Please design the small piece that seats a platinum sensor in the tip of a flowmeter's pin and passes heat between the two. Measure from the lower end of the pin's steel sheath.

The sensor is a chip of 1 x 1.5 x 4 mm with a solderable back. It stands upright with its centre at 4.5 mm, and its two leads go up. The pin's steel sheath is 4 mm outside. It is bored 3.0 mm up to 8.3 mm and 2.8 mm beyond. A plug later fills the lowest 1 mm. The piece goes in from below, with the sensor already in it, and fitting must not strain the chip.

One of the two sensors is heated with up to 2 W to stay 24 to 30 K above the gas, which may itself be at 100 °C. Any drop in temperature on the way to the sheath falsifies the reading. Each meter has two pins: 6,000 pieces a year.

Heat has to cross about 0.8 mm of metal behind the chip. Taken straight through the chip's 6 mm² back, 2 W drops 2 x 0.0008 / (390 x 0.000006) = 0.7 K in copper. In stainless steel, at 15 W/mK, it would drop about 18 K, out of 30 K at most. So the piece is copper, turned from bar, with its slot broached.

The slot is 1.4 x 1.6 mm and runs right through, so the leads can leave at the top. The chip is soldered against one wall. A 1 mm hole from the opposite side lets a pin hold it there meanwhile.

Only the lowest 1.5 mm is a press fit, at 3.01 mm in the 3.0 mm bore. This land ends where the chip begins, which keeps the squeeze off the ceramic. The rest is 2.97 mm across, and conductive filler takes up the 0.015 mm gap. The top edge is chamfered 0.2 mm to enter the sheath. At 7 mm long, it leaves 0.3 mm below the bore's step.

CAD program (OpenSCAD, mm):

```openscad
// Spacer. The cross hole takes the pin that holds the sensor down while it is soldered.
// z = 0 is the middle of the piece, 4.5 mm above the lower end of the sheath.

$fn = 96;
eps = 0.01;

SPACER_D = 2.97;
SPACER_L = 7;
SPACER_SLOT = [1.4, 1.6];
SPACER_HOLE = 1;
SPACER_LAND_D = 3.01;
SPACER_LAND_L = 1.5;
SPACER_CHAMFER = 0.2;

module body() {
    r = SPACER_D / 2;
    h = SPACER_L / 2;
    rotate_extrude()
        polygon([
            [0, -h],
            [r, -h],
            [r, h - SPACER_CHAMFER],
            [r - SPACER_CHAMFER, h],
            [0, h]
        ]);
}

module spacer() {
    difference() {
        union() {
            body();
            // only this land, below the sensor, is a press fit; conductive filler beds the rest
            translate([0, 0, -SPACER_L / 2])
                cylinder(d = SPACER_LAND_D, h = SPACER_LAND_L);
        }
        cube([SPACER_SLOT[0], SPACER_SLOT[1], SPACER_L + 2 * eps], center = true);
        // cross hole, through the +x wall only
        rotate([90, 0, 90])
            cylinder(d = SPACER_HOLE, h = SPACER_D);
    }
}

spacer();
```
